This part holds the two bearings on which a robot's arm swings.

- Datum: the outer face of the torso's 4 mm cheek plate; outward is positive.
- The plate has a 51 mm hole and four 6 mm holes on a 64 mm circle, at 45° to the vertical.
- Bearings: two 6004 (20 x 42 x 12 mm), from -19 to -7 and from +17 to +29 mm. A 24 mm spacer stands between their inner rings. The outer rings slide into the part, and are fixed there with retaining compound.
- A plastic torso shell lies against the part at +8 mm. A plastic cup outside the shell clamps it, with four M3 screws on a 59 mm circle: above, below, ahead of and behind the axis. The cup's bore is 50.6 mm.
- Load at +93 mm: 122 N across the axis and a moment of 5.5 N m, from a raised arm and a visitor's pull.
- Swing: -30° to 130°, slow. Indoors.
- 200 a year.

Both bearing seats have to share one axis, so the housing is turned from a single piece of 6061-T6 bar. A welded or two-piece housing would have to be lined up.

The load stands 70 mm beyond the outer bearing's middle, and the bearings are 36 mm apart. The outer one carries (122 x 70 + 5,500) / 36 + 122 = 510 N, which is light for a 6004.

The body is 50 mm across. It passes the plate and the cup and leaves 4 mm of wall round the 42 mm seats. The shoulders between the seats stand 23.9 mm apart, 0.1 mm less than the spacer. The outer rings then have a little end float until the retaining compound sets, and the balls are not squeezed.

A flange of 76 x 8 mm fills the space between plate and shell. It has four M5 threads for the plate and four M3 threads for the cup, all tapped right through, so every screw goes into metal.

CAD program (build123d, mm):

```python
"""Pitch housing. z runs outward from the robot's middle plane, and x points up; the outer face of the cheek plate, the brief's datum, lies at z = 179."""

import math
from build123d import *

SEAT_PLAY = 0.02
END_FLOAT = 0.1
B6004 = (20, 42, 12)
PITCH_BEARINGS = (160, 196)
PITCH_FLANGE = (179, 187)
PITCH_BODY_D = 50
PITCH_FLANGE_D = 76
HOUSING_BOLTS = 64
BOSS_SCREWS = 59
MAX_Z = (Align.CENTER, Align.CENTER, Align.MAX)


def sin(degrees):
    return math.sin(math.radians(degrees))


def cos(degrees):
    return math.cos(math.radians(degrees))


def at_height(points, z):
    return [Pos(x, y, z) for x, y in points]


def circle_of(diameter, count=4, start=45):
    return [(diameter / 2 * cos(start + k * 360 / count), diameter / 2 * sin(start + k * 360 / count)) for k in range(count)]


def drill(places, diameter, depth, above=0):
    """Holes that go down from each place, in the part that is being built."""
    with Locations(*[place * Pos(0, 0, above) for place in places]):
        Cylinder(diameter / 2, depth + above, align=MAX_Z, mode=Mode.SUBTRACT)


def spun(outside, inside):
    """A turned body from its outside and its bore, each as (diameter, z) with z rising."""
    with BuildPart() as body:
        with BuildSketch(Plane.XZ):
            with BuildLine():
                Polyline([(d / 2, z) for d, z in [*outside, *reversed(inside)]], close=True)
            make_face()
        revolve(axis=Axis.Z)
    return body.part


def steps(*lengths, edge=0.5):
    """An outline of (diameter, from, to) steps, chamfered at both ends; a bore takes a negative edge."""
    line = [(d, z) for d, *ends in lengths for z in ends]
    (first, low), (last, high) = line[0], line[-1]
    return [(first - 2 * edge, low), (first, low + abs(edge)), *line[1:-1], (last, high - abs(edge)), (last - 2 * edge, high)]


def bearing_housing(outline, bearing, seats):
    """A tube with a bearing seat in each end. Its shoulders stand a little closer than the spacer between the inner rings is long."""
    outer, width = bearing[1] + SEAT_PLAY, bearing[2]
    low, high = seats[0] + width + END_FLOAT / 2, seats[1] - END_FLOAT / 2
    return spun(outline, steps((outer, seats[0], low), (outer - 3.5, low, high), (outer, high, seats[1] + width), edge=-0.5))


low, high = PITCH_BEARINGS[0], PITCH_BEARINGS[1] + B6004[2]
with BuildPart() as housing:
    add(bearing_housing(steps((PITCH_BODY_D, low, PITCH_FLANGE[0]), (PITCH_FLANGE_D, *PITCH_FLANGE), (PITCH_BODY_D, PITCH_FLANGE[1], high)), B6004, PITCH_BEARINGS))
    drill(at_height(circle_of(HOUSING_BOLTS), PITCH_FLANGE[1]), 5, 8)
    drill(at_height(circle_of(BOSS_SCREWS, start=0), PITCH_FLANGE[1]), 3, 8)

result = housing.part
```
